Design the frame that closes the equipment bay of a survey drone and carries the ends of two trays. Take heights from the ground and widths from the centreline. The shells' inside is about 199 mm wide here, from 251 to 482 high, with 20 mm seam tapes at top and bottom. From ahead come an upper tray with two tabs, 20 x 3 mm, at ±36, height 444, and two 10 mm longerons at ±66, height 284. From behind, a removable lower tray slides in with two tabs of the same size at ±16, height 362; a foam pad 10 mm wide and 16 mm high between them pushes it aft. Each tray with its gear weighs under 1 kg. Motor leads pass near height 397. The yearly need is 120.

With less than 1 kg on each tray, stiffness in handling matters more than strength, so I use 4 mm birch plywood, laser cut like any flat slotted frame.

Two large windows make the middle light: one from height 278 to 352, the other from 375 to 436, which also passes the motor leads. Between them stays a bar 23 mm high. It holds the lower tray's two slots, and the 16 mm foam pad sticks to it in the 11.8 mm between them.

The lower window's corners have a 30 mm radius. That keeps 9.8 mm of wood between the window and each longeron's hole. The longerons run right through, so these are plain 10.2 mm holes.

A window 16 mm wide on each side saves more weight and leaves 11 to 13 mm of rim to bond to the shell. Flats at top and bottom clear the seam tapes.

The model, in CadQuery:

```python
"""Aft frame, drawn flat: x is the width from the centreline and y the height from the ground. In the hull's data y runs aft and z up."""

import math
import cadquery as cq

SIDES = (1, -1)
SEAM = 0.08  # half the glue line between two shell halves
BOND = 0.12  # glue layer on either side of a seam tape; the rest of this frame's rim is cut without a gap
SLIP = 0.1  # gap on each side at tabs, slots and tubes: for glue, but for sliding at the removable lower tray
LEAN = 0.025  # draft at a shell's rim
TAPE = (20, 0.3)  # glass tape behind the seams, laid in the first half and lapped by the second
HULL = [  # y, half width, keel, crown, fullness below and above
    (-612, 11, 349, 371, 2.0, 2.0),
    (-595, 23, 336, 387, 2.0, 2.0),
    (-560, 40, 315, 413, 2.1, 2.0),
    (-480, 73, 279, 460, 2.3, 2.2),
    (-380, 102, 251, 498, 2.5, 2.4),
    (-260, 124, 229, 524, 2.6, 2.6),
    (-130, 134, 215, 535, 2.7, 2.8),
    (0, 136, 210, 535, 2.7, 3.0),
    (150, 132, 215, 526, 2.7, 3.2),
    (300, 119, 231, 507, 2.7, 3.5),
    (450, 98, 253, 479, 2.6, 3.7),
    (600, 76, 273, 446, 2.5, 3.4),
    (742, 56, 288, 406, 2.2, 2.4),
]
HULL_WALL = 1.0
PLY, THIN_PLY = 4, 3
FRAME_Y = dict(nose=-505, gimbal=-385, bay=-215, leg=-122, main=96, rear=268, aft=432, tail=578)
LONGERON, LONGERON_X, SILL_Z = (10, 8), 66, 289
TRAY_Z = 444
TAB_X = 36
TAB_WIDTH = 20
STERN_TRAY_Z = 362
STERN_TRAY = 3


def sin(degrees):
    return math.sin(math.radians(degrees))


def cos(degrees):
    return math.cos(math.radians(degrees))


def steps(a, b, count):
    return [a + (b - a) * k / count for k in range(count + 1)]


def root(f, low, high):
    """Where f changes its sign between low and high."""
    rising = f(high) > f(low)
    for _ in range(40):
        middle = (low + high) / 2
        low, high = (low, middle) if (f(middle) > 0) == rising else (middle, high)
    return middle


def fair(rows):
    """A fair curve through rows that never overshoots them, as a function of their first column."""
    gaps = [b[0] - a[0] for a, b in zip(rows, rows[1:])]
    rates = [[(v - u) / h for u, v in zip(a[1:], b[1:])] for a, b, h in zip(rows, rows[1:], gaps)]
    inner = [[3 * (g + h) / ((2 * h + g) / p + (h + 2 * g) / q) if p * q > 0 else 0 for p, q in zip(a, b)] for a, b, g, h in zip(rates, rates[1:], gaps, gaps[1:])]
    slopes = [[1.5 * r - 0.5 * s for r, s in zip(rates[0], inner[0])], *inner, [1.5 * r - 0.5 * s for r, s in zip(rates[-1], inner[-1])]]

    def at(x):
        for end in (0, -1):
            if (x - rows[end][0]) * (1 if end else -1) >= 0:
                return [v + s * (x - rows[end][0]) for v, s in zip(rows[end][1:], slopes[end])]
        k = max(i for i, row in enumerate(rows) if row[0] <= x)
        return [blend((x - rows[k][0]) / gaps[k], a, b, p * gaps[k], q * gaps[k]) for a, b, p, q in zip(rows[k][1:], rows[k + 1][1:], slopes[k], slopes[k + 1])]
    return at


def blend(t, a, b, leaving=0.0, arriving=0.0):
    return (1 + 2 * t) * (1 - t) ** 2 * a + t * (1 - t) ** 2 * leaving + t * t * (3 - 2 * t) * b + t * t * (t - 1) * arriving


def inset(curve, x, wall, ways):
    """A row's sizes, each moved its way by a wall that is measured square to the surface."""
    return [v + way * wall * math.hypot(1, b - a) for v, a, b, way in zip(curve(x), curve(x - 0.5), curve(x + 0.5), ways)]


def oval(angle, start, end, high, full_start, full_end):
    """A point (across, up) of half a full oval: angle -90 at start, 0 at its crest, 90 at end."""
    n = full_start + (full_end - full_start) * (1 + sin(angle)) / 2
    r = (abs(cos(angle)) ** n + abs(sin(angle)) ** n) ** (-1 / n)
    up = (high - SEAM) * r * cos(angle)
    return (start + end) / 2 + ((end - start) / 2 - LEAN * up) * r * sin(angle), SEAM + up


hull_row = fair(HULL)


def hull_point(y, angle, wall=0.0):
    """(x, z) on the fuselage's left side; angle -90 is the keel and 90 the crown."""
    half, keel, crown, below, above = inset(hull_row, y, wall, (-1, 1, -1, 0, 0))
    return oval(angle, keel, crown, half, below, above)[::-1]


def hull_z(x, y, side=1, wall=0.0):
    """Height of the fuselage's top (side 1) or belly (side -1)."""
    return hull_point(y, root(lambda a: hull_point(y, a, wall)[0] - max(abs(x), SEAM), 0, 90 * side), wall)[1]


def about(middle, size):
    return middle - size / 2, middle + size / 2


def block(xs, ys, radius=0.0):
    """A rectangular block through the plate, with rounded corners if it has a radius."""
    body = cq.Workplane("XY").box(abs(xs[1] - xs[0]), abs(ys[1] - ys[0]), 2 * PLY)
    if radius:
        body = body.edges("|Z").fillet(radius)
    return body.translate((sum(xs) / 2, sum(ys) / 2, 0))


LONGERON_Z = SILL_Z - LONGERON[0] / 2


def hull_plate(y, thickness=PLY, gap=BOND):
    """A plate that fills the room in the fuselage, half of it on each side of the XY plane."""
    middle = sum(hull_row(y)[1:3]) / 2
    left = [min((hull_point(v, a, HULL_WALL + gap) for v in about(y, thickness)), key=lambda p: math.hypot(p[0], p[1] - middle)) for a in steps(-90, 90, 24)]
    left = [(0, left[0][1]), *left[1:-1], (0, left[-1][1])]
    right = [(-x, z) for x, z in left[::-1]]
    parameters = list(range(len(left)))
    return (
        cq.Workplane("XY")
        .spline(left, parameters=parameters)
        .spline(right, parameters=parameters)
        .close()
        .extrude(thickness / 2, both=True)
    )


def taped_plate(y, thickness=PLY, gap=BOND):
    """The same, with flats for the tapes on keel and crown."""
    flats = [side * min(side * hull_z(TAPE[0] / 2 + 1, v, side, HULL_WALL + 2 * BOND + TAPE[1]) for v in about(y, thickness)) for side in (-1, 1)]
    return hull_plate(y, thickness, gap).intersect(block((-200, 200), flats))


def tab_slots(body, z, thickness, x=TAB_X):
    for middle in about(0, 2 * x):
        body = body.cut(block(about(middle, TAB_WIDTH + 2 * SLIP), (z - SLIP, z + max(thickness, THIN_PLY) + SLIP)))
    return body


frame = (
    taped_plate(FRAME_Y["aft"], gap=0)
    .cut(block((-58, 58), (278, STERN_TRAY_Z - 10), 30))
    .cut(block((-62, 62), (STERN_TRAY_Z + 13, TRAY_Z - 8), 16))
)
for s in SIDES:
    frame = frame.cut(block((s * 70, s * 86), (322, 420), 7))

longerons = (
    cq.Workplane("XY")
    .pushPoints([(s * LONGERON_X, LONGERON_Z) for s in SIDES])
    .circle(LONGERON[0] / 2 + SLIP)
    .extrude(PLY, both=True)
)
frame = frame.cut(longerons)
frame = tab_slots(frame, TRAY_Z, THIN_PLY)
frame = tab_slots(frame, STERN_TRAY_Z, STERN_TRAY, 16)

result = frame
```
